Each leg of a lunar walker hangs from an upright swing drive. This part turns with that drive and carries the two drives that lift the thigh and bend the knee.

From the swing axis, x outward, heights from the swing hub's face, which looks down:
- Hub: 40 mm across, with a 16 mm pilot 2.8 mm proud. On a 24 mm circle it has eight M4 threads, the first on the x axis, and four 3 mm pins, 2.5 mm proud, the first 22.5 degrees counter-clockwise from x, seen from above.
- The two drives face each other, outputs 60 mm apart, on a level axis at x = 80, height 38.5. Their flat feet lie 40 mm below it, 58 mm wide, with M5 threads at x = 58 and 102, y = ±44 and ±63.
- A 35 mm thigh between them swings to 70 degrees below level.
- At the body's corners the plate turns 45 degrees each way. The top of the body's floor lies under the hub there, at height -14.5, and at each end of the swing a wall as high as the plate ends at x = 28, 32 mm to one side.
- A sensor lead passes down at x = 42; its plug needs a 12 mm hole.
- Landing: 300 N up at x = 230.
- Twelve a year, in vacuum and dust.

Two drives must stand in line, and square to a third, so I mill one plate from 7075 instead of joining brackets. It is 13 mm thick.

The plate is a 44 mm wide neck that spreads into two prongs, one under each drive. The gap between them is 68 mm wide and starts at x = 66, so the thigh can drop through. Where the neck spreads, its 20 mm hollows clear the wall's end by only 0.9 mm, and the floor lies 1.5 mm under the plate, so neither place has room for more metal.

The drives' feet lie 1.5 mm below the hub's face. That becomes a seat 1.5 mm deep, and its step at x = 51 meets the back edge of both feet, which lines them up.

At the hub, a 33 mm recess from below leaves a 3 mm floor for short M4 screws. This is the weak place. At the outermost screws, 12 mm from the axis, the two flanks beside the recess are 21 mm wide together. 300 N x 0.218 m = 65 N m gives about 110 MPa there, which 7075 carries easily. A 12 mm hole passes the sensor's plug.

The model, in FreeCAD:

```python
"""Hip plate. Its top lies on the swing drive's hub; x points out along the leg."""

import math
import FreeCAD as App
import Part
from FreeCAD import Vector

SENSOR_WAY = 12
CLEAR = {3: 3.4, 4: 4.5, 5: 5.5, 6: 6.6, 8: 9, 10: 10.5}
FOOT_W = 58
FOOT_SEAT = 1.5
FOOT_X = 22
FOOT_Z = (14, 33)
FOOT_HOLES = [(x, z) for x in (-FOOT_X, FOOT_X) for z in FOOT_Z]
HUB_PILOT = 16
LINK_FLOOR = 3
LINK_RECESS = 33
DOWELS = 4
DOWEL_SLIP = 3.03
CUP_PCD = 24
CUP_SCREWS = 8
HIP_REACH = 80
HIP_GAP = 60
PLATE_T = 13
PLATE_GAP = 66
HIP_WAY = 42
LINK_HUB_R = 22


def sin(angle):
    return math.sin(math.radians(angle))


def cos(angle):
    return math.cos(math.radians(angle))


def polar(r, angle):
    return r * cos(angle), r * sin(angle)


def circle_of(pcd, count, start=0):
    return [Vector(*polar(pcd / 2, start + 360 * k / count), 0) for k in range(count)]


def joined(corners):
    """The face inside corners, each a point or an arc's three points, counter-clockwise."""
    edges = []
    for corner, after in zip(corners, corners[1:] + corners[:1]):
        if len(corner) == 3:
            edges.append(Part.Arc(*corner).toShape())
        if (corner[-1] - after[0]).Length > 1e-6:
            edges.append(Part.LineSegment(corner[-1], after[0]).toShape())
    return Part.Face(Part.Wire(edges))


def rounded(*points):
    """An outline through (x, y) or (x, y, corner radius)."""
    corners = []
    for before, (x, y, *radius), after in zip(points[-1:] + points, points, points[1:] + points[:1]):
        here = Vector(x, y, 0)
        a, b = ((Vector(p[0], p[1], 0) - here).normalize() for p in (before, after))
        angle, r = math.degrees(a.getAngle(b)) / 2, sum(radius)
        reach = r * cos(angle) / sin(angle)
        corners.append([here + a * reach, here + (a + b).normalize() * (r / sin(angle) - r), here + b * reach] if r else [here])
    return joined(corners)


def bore(d, depth, spot=Vector(0, 0, 0)):
    """A hole from z = 0 down."""
    return Part.makeCylinder(d / 2, depth, spot - Vector(0, 0, depth))


def dowel_spots():
    return circle_of(CUP_PCD, DOWELS, 180 / CUP_SCREWS)


def output_face(t):
    """What a link t thick loses for a drive's hub, which lies on z = 0: pilot bore, holes for screws and dowels, and a recess for the heads."""
    recess = Part.makeCylinder(LINK_RECESS / 2, t - LINK_FLOOR, Vector(0, 0, -t))
    holes = [bore(HUB_PILOT, t)]
    holes += [bore(CLEAR[4], t, spot) for spot in circle_of(CUP_PCD, CUP_SCREWS)]
    holes += [bore(DOWEL_SLIP, t, spot) for spot in dowel_spots()]
    return recess.multiFuse(holes).removeSplitter()


back, front, inside, outside = HIP_REACH - FOOT_W / 2 - 3, HIP_REACH + FOOT_W / 2 + 3, HIP_GAP / 2 + 4, HIP_GAP / 2 + 44
prong = [(back - 4, outside, 6), (front, outside, 6), (front, inside, 3), (PLATE_GAP, inside, 10)]
outline = rounded(
    (-LINK_HUB_R, -LINK_HUB_R, LINK_HUB_R),
    (back - 22, -LINK_HUB_R, 20),
    *[(x, -y, r) for x, y, r in prong],
    *prong[::-1],
    (back - 22, LINK_HUB_R, 20),
    (-LINK_HUB_R, LINK_HUB_R, LINK_HUB_R),
)
plate = outline.extrude(Vector(0, 0, -PLATE_T))

# seat of the pitch drives
seat_l, seat_w = FOOT_W + 10, 3 * outside
plate = plate.cut(Part.makeBox(seat_l, seat_w, FOOT_SEAT, Vector(HIP_REACH + 5 - seat_l / 2, -seat_w / 2, -FOOT_SEAT)))

plate = plate.cut(output_face(PLATE_T))
for x, z in FOOT_HOLES:
    for side in (-1, 1):
        plate = plate.cut(bore(CLEAR[5], PLATE_T, Vector(HIP_REACH + x, side * (HIP_GAP / 2 + z), 0)))

# way of the foot sensor's lead
plate = plate.cut(bore(SENSOR_WAY, PLATE_T, Vector(HIP_WAY, 0, 0)))

result = plate.removeSplitter()
Part.show(result)
```
